Please design the holder for the left herbicide tank, which slides out forwards like a drawer. It also carries part of the nose cover.

Datum: tank pushed home, its centre plane, underside and rear face.
- Tank: 350 wide, 318 long, 151 high, 165 N full. It must not tip when drawn 125 mm.
- Two cross rails above, undersides at 155 mm, centred 158 mm forward and 80 mm behind. Slots along them take M8 square-neck bolts.
- Behind the tank, 24 mm up: a floating M20 coupling in the middle, needing a 30 mm hole, and rubber buffers with M8 studs 100 mm either side. Their seat is 29 mm behind the tank.
- Latch from below, 150 mm outboard and 184 mm forward. Its aluminium boss is welded into a 26 mm hole.
- Nose cover: inner face 382 mm forward. M6 screws 83.5 mm up, 217 mm inboard and 243 mm outboard.

Wet with herbicide; 12 a year.

One folded sheet can be floor, guides, hanger and nose bracket at once, so I cut it by laser from 2 mm 5052-H32, fold it, weld in the latch's boss and powder-coat it.

The sides stand 355 mm apart, which leaves the tank 2.5 mm of play each side. Along the front, both sides fold inward into lips 2.5 mm above the tank. They hold its rear down if it tips. Drawn 125 mm, the tank's middle is still 21 mm behind the floor's front edge.

Outward tabs with 9 mm square holes hang the cradle from the rails. At three times the full weight each side carries about 250 N. The tank's middle lies under the front rail, so the front bolt takes it all, 18 mm from the side. If only 40 mm of tab works there, that is about 170 MPa against a yield of 193 MPa.

An upright at the back takes coupling and buffers. Two forward tabs with 8.7 mm holes for M6 clinch nuts meet the nose cover. The floor has a 240 × 150 mm opening.

The model, in CadQuery:

```python
"""Left cradle.

x = 0 is the tank's centre plane, and outboard is -x. y runs to the rear, with the tank's rear face at y = 250.
z = 0 is the floor's underside, 2 below the tank's.
"""

from math import sqrt
import cadquery as cq

SIDES = (-1, 1)
CLEAR = {3: 3.4, 4: 4.5, 5: 5.5, 6: 6.6, 8: 9, 10: 11}  # ISO 273 clearance holes
THIN = 2  # the gauge of aluminium sheet
BEND_R = 2
ROOF_Z = 1205
RAIL_W = 30
RAIL_H = 60
RAIL_Z = ROOF_Z - RAIL_H
TRACK_Y = (92, 330)  # slotted cross rails
SLOT_W = 9
SHELL_WALL = 3
NOSE_Y = -135
NOSE_TOP = 1112
NOSE_BOTTOM = 1035
NOSE_Z = (NOSE_TOP + NOSE_BOTTOM) / 2
NOSE_SCREW_X = (179, 639)
TANK_X = 396
TANK_REAR = 250
TANK_Z = 990
TANK_H = 151
OUTLET_UP = 24
LATCH_X = 150
LATCH_Y = 66
BOSS_HOLE = 26
BUFFER_D = 30
BUFFER_X = 100
TANK_BUFFER_L, TANK_SQUEEZE = 36, 7  # free length; the latched tank squeezes both buffers, which hold it on the pin with about 90 N
FLOAT_HOLE = 30
CRADLE_W, CRADLE_FRONT, TAB_W, TAB_BOLT, GUIDE_W, GUIDE_REAR, GUIDE_PLAY = 355, -55, 28, 18, 30, 70, 2.5
CRADLE_BACK = TANK_REAR + TANK_BUFFER_L - TANK_SQUEEZE
CRADLE_REAR = CRADLE_BACK - BEND_R


def flange(middle, ahead, out, length, width, corner):
    """A square bend with a plain rectangular flat on it.
    The sheet runs ahead to the bend line, whose middle is given on the inside of the bend, and turns out."""
    ahead, out = cq.Vector(*ahead), cq.Vector(*out)
    outer, k = BEND_R + THIN, sqrt(0.5)
    return (
        cq.Workplane(cq.Plane(origin=middle, xDir=out, normal=out.cross(ahead)))
        .moveTo(0, 0)
        .threePointArc((BEND_R - BEND_R * k, BEND_R * k), (BEND_R, BEND_R))
        .lineTo(BEND_R + width, BEND_R)
        .lineTo(BEND_R + width, outer)
        .lineTo(BEND_R, outer)
        .threePointArc((BEND_R - outer * k, outer * k), (-THIN, 0))
        .close()
        .extrude(length / 2, both=True)
        .faces(cq.selectors.DirectionMinMaxSelector(out))
        .edges(cq.selectors.ParallelDirSelector(ahead))
        .fillet(corner)
    )


def make_left_cradle():
    """The tank slides on it under two lips that keep it from tipping, and its two front tabs carry the shell."""
    setback, floor = THIN + BEND_R, TANK_Z - THIN
    inside, outside = CRADLE_W / 2, CRADLE_W / 2 + THIN
    mid, tip = NOSE_Z - floor, NOSE_Y + SHELL_WALL + THIN + BEND_R
    lip, back_half = THIN + TANK_H + GUIDE_PLAY - BEND_R, BUFFER_X + BUFFER_D
    height = RAIL_Z - floor
    first, last, top = TRACK_Y[0] - RAIL_W / 2, TRACK_Y[1] + RAIL_W / 2, height - setback

    # floor and sides
    nose = [(CRADLE_FRONT, 18), (tip + 12, mid - 24), (tip, mid - 24), (tip, mid + 24), (tip + 12, mid + 24),
            (CRADLE_FRONT, lip - 14), (CRADLE_FRONT, lip), (GUIDE_REAR, lip), (GUIDE_REAR, lip - 14)]
    edge = [(CRADLE_FRONT, 0), *nose, (first, top - 12), (first, top), (last, top), (last, top - 12),
            (CRADLE_REAR, top - 60), (CRADLE_REAR, 0)]
    room = (
        cq.Workplane("XY", origin=(0, 0, THIN))
        .box(CRADLE_W, 1000, 200, centered=(True, True, False))
        .edges("|Y and <Z")
        .fillet(BEND_R)
    )
    cradle = (
        cq.Workplane("YZ")
        .polyline(edge)
        .close()
        .extrude(outside, both=True)
        .edges("|Y and <Z")
        .fillet(setback)
        .cut(room)
    )
    window = cq.Workplane("XY").center(0, 45).rect(240, 150).extrude(THIN).edges("|Z").fillet(20)
    latch = cq.Workplane("XY").center(-LATCH_X, LATCH_Y).circle(BOSS_HOLE / 2).extrude(THIN)
    cradle = cradle.cut(window).cut(latch)

    for s, screw_x in zip(SIDES, NOSE_SCREW_X[::-1]):
        # tab under the two front track rails
        cradle = cradle.union(
            flange((s * outside, (first + last) / 2, top), (0, 0, 1), (s, 0, 0), last - first, TAB_W, 4)
        )
        # holes for the square necks of DIN 603 M8 bolts
        bolt_x = s * (inside + TAB_BOLT)
        cradle = cradle.cut(
            cq.Workplane("XY", origin=(0, 0, height - THIN))
            .pushPoints([(bolt_x, y) for y in TRACK_Y])
            .rect(SLOT_W, SLOT_W)
            .extrude(THIN)
        )

        # front tab
        reach = abs(screw_x - TANK_X) - CRADLE_W / 2 - setback + 14
        cradle = cradle.union(flange((s * outside, tip, mid), (0, -1, 0), (s, 0, 0), 48, reach, 6))
        cradle = cradle.cut(
            cq.Workplane("XZ", origin=(TANK_X - screw_x, tip, mid)).circle(8.7 / 2).extrude(10)  # M6 clinch nut
        )

        # lip over the tank
        cradle = cradle.union(
            flange((s * inside, (CRADLE_FRONT + GUIDE_REAR) / 2, lip), (0, 0, 1), (-s, 0, 0),
                   GUIDE_REAR - CRADLE_FRONT, GUIDE_W, 8)
        )

    # back
    cradle = cradle.union(
        flange((0, CRADLE_REAR, THIN), (0, 1, 0), (0, 0, 1), 2 * back_half, 2 * OUTLET_UP, 8)
    )
    back = cq.Workplane("XZ", origin=(0, CRADLE_BACK, THIN + OUTLET_UP))
    cradle = cradle.cut(back.circle(FLOAT_HOLE / 2).extrude(-THIN))
    cradle = cradle.cut(
        back.pushPoints([(s * BUFFER_X, 0) for s in SIDES]).circle(CLEAR[8] / 2).extrude(-THIN)
    )
    return cradle


result = make_left_cradle()
```
